This is the only moving part of a levitation device: a loose disk that floats on the eddy currents which a 12 MHz field induces in it. A laser sensor reads its upper face, which must be flat, reflective and at least 2.5 mm across.

Take the top of the resting rim as datum, on the coil axis.
- The rim is a ring of 1.8 to 2.0 mm diameter; the disk lies on it without current.
- Round it stands a wall with a 3.4 mm bore, whose top is 0.04 mm above the datum. The two coils may be 0.05 mm out of line with each other.
- The lifting coil is 2.0 mm across, the centring coil 3.8 mm. The disk must cover the first and reach toward the second.

At 0.15 mm up, the highest position, the field can carry about 5.7 µN. There is no other load. It works in room air, and 50 are needed a year.

Weight decides this part: 5.7 µN is all that the field carries at the top. Aluminium foil 3.2 mm across and 0.025 mm thick weighs 8.04 mm² x 0.025 mm x 2.7 mg/mm³ = 0.54 mg, or 5.3 µN. Foil of 0.05 mm would weigh 10.7 µN, and copper of the same size about 18 µN, for less than twice the conductivity. At 12 MHz the skin depth in aluminium is 0.024 mm, so this foil already uses most of the field.

The margin at the top is only 7%, and foil is commonly sold to ±10% in thickness. A disk 10% too thick would weigh 5.9 µN and not reach the top. So weigh a 100 mm square of the foil before cutting, and use it only if it weighs 0.70 g or less: that is 0.026 mm, or 5.5 µN a disk.

The diameter is as large as the bore sensibly allows. It leaves 0.1 mm all round, of which misalignment can take 0.05 mm, and it brings the edge close to the centring coil.

The disk is a plain circle with no hole or mark, so it behaves the same at any angle of spin. It is cut by laser from 1050-H14 foil, which needs no tool, and left bare, since the metal reflects well enough and a coating would only add weight.

The part in build123d (millimetres):

```python
"""Disk."""

from build123d import *

disk_d = 3.2
disk_t = 0.025

with BuildPart() as disk:
    with BuildSketch():
        Circle(disk_d / 2)
    extrude(amount=disk_t)

result = disk.part
```
